- The push rod of an electric actuator, carrying 4 kN in push and pull. The linkage takes side load.
- Datum: the piston's front face, where the rod seats.
- Piston stud: pilot 24.45 mm × 3, then M24 × 1.5 with its tip at 16 mm.
- End fitting: seats 216.9 mm from the datum, with an M24 × 1.5 shank reaching 13 mm back into the rod.
- Inside, a screw reaches up to 199 mm from the datum. Its plastic tip guide, 21.7 mm across, slides in the rod and has to be passed in from the piston's end.
- Outside, the rod slides at 203 mm/s in a greased bronze sleeve of 28.6 mm and through a polyurethane wiper for a 1-1/8 in rod.
- A urethane bumper, 35 mm across and 10 thick with a 28 mm bore, is stretched onto the rod from the piston's end and lies against the piston.
- Dust and splashed water settle on the part that stands out.
- 300 a year.

The wiper and sleeve need a hard, smooth outside that does not rust; the screw needs a clear inside. Drawn C45 tube with a 22 mm bore gives the second without deep drilling and leaves 0.15 mm all round the tip guide.

The outside is ground to 28.5 mm and hard chromed by 0.025, so it runs at 28.55 in the 28.6 sleeve. The front end is tapered for the wiper and sleeve, and the piston's end for the bumper.

At the piston's end a 24.5 mm counterbore, 4 deep, centres the rod on the pilot, so the thread does not have to. Behind the thread a short cone leads the tip guide into the bore.

The thinnest wall in tension is at the threads' run-out grooves, 24.4 mm inside: 4,000 N / 170 mm² = 24 MPa. There are no wrench flats, since they would cut the wiper's lip. The rod is turned by its end fitting.

The part in OpenSCAD (millimetres):

```openscad
// Rod. As ground; the chrome brings it to size. The end fitting (the nose) has a hexagon
// that draws up both of the rod's threads at once, so no tool grips the chrome.

$fn = 96;

// thread in both ends of the rod
ROD_THREAD_D = 24;
ROD_THREAD_DRILL = 22.5;
LEAD_IN = 0.5;
SLIP = 0.05;
EDGE = 0.3;
RELIEF_W = 3;  // run-out groove of the turned threads
STROKE = 152.4;
// from each end of the stroke to its limit switch, and on to the bumper
SWITCH_MARGIN = 1;
RUN_OUT = 6;
OVERTRAVEL = SWITCH_MARGIN + RUN_OUT;  // lowering the rated load at full speed, the rod stops 4.2 past the switch, 5 ms of delay included
BLOCK_T = 25.4;
SPIGOT_L = 3;
NUT_L = 31;
NUT_SEAT_L = 14;
WEB_L = 10;
WEB_REAR = NUT_L + NUT_SEAT_L;
PISTON_L = WEB_REAR + WEB_L;
STUD_L = 16;
BUMPER_T = 10;
ROD_D = 28.6;
CHROME = 0.025;
ROD_GROUND = ROD_D - SLIP - 2 * CHROME;
ROD_BORE = 22;
ROD_PILOT_D = 24.5;
ROD_PILOT_L = 4;
PROJECTION = 31.8;  // retracted
NOSE_L = 12.7;
NOSE_SHANK_L = 13;
SLEEVE_FLANGE_T = 3;
PISTON_IN = BLOCK_T + SPIGOT_L + BUMPER_T + OVERTRAVEL;
ROD_IN = PISTON_IN + PISTON_L;
FRONT_BLOCK_AT = ROD_IN + STROKE + OVERTRAVEL + BUMPER_T + SLEEVE_FLANGE_T;
BODY_L = FRONT_BLOCK_AT + BLOCK_T;
ROD_L = BODY_L + PROJECTION - NOSE_L - ROD_IN;

// The half section of a round piece, from [diameter, z] corners.
module half_section(corners) {
    polygon([for (c = corners) [c[0] / 2, c[1]]]);
}

// floors of the sockets for piston and nose
rear = STUD_L + RELIEF_W;
front = ROD_L - NOSE_SHANK_L - RELIEF_W;

thread = ROD_THREAD_D;
relief = ROD_THREAD_D + 0.4;

outside = [
    [ROD_GROUND - LEAD_IN, 0],
    [ROD_GROUND, 2 * LEAD_IN],
    [ROD_GROUND, ROD_L - 2 * LEAD_IN],
    [ROD_GROUND - LEAD_IN, ROD_L]
];
nose_socket = [
    [thread + 2 * EDGE, ROD_L],
    [thread, ROD_L - EDGE],
    [thread, front + RELIEF_W],
    [relief, front + RELIEF_W],
    [relief, front],
    [ROD_BORE, front]
];
stud_socket = [
    [ROD_BORE, rear + (ROD_THREAD_DRILL - ROD_BORE) / 2],
    [ROD_THREAD_DRILL, rear],
    [relief, rear],
    [relief, STUD_L],
    [thread, STUD_L],
    [thread, ROD_PILOT_L],
    [ROD_PILOT_D, ROD_PILOT_L],
    [ROD_PILOT_D, EDGE],
    [ROD_PILOT_D + 2 * EDGE, 0]
];

module rod() {
    rotate_extrude()
        half_section(concat(outside, nose_socket, stud_socket));
}

rod();
```
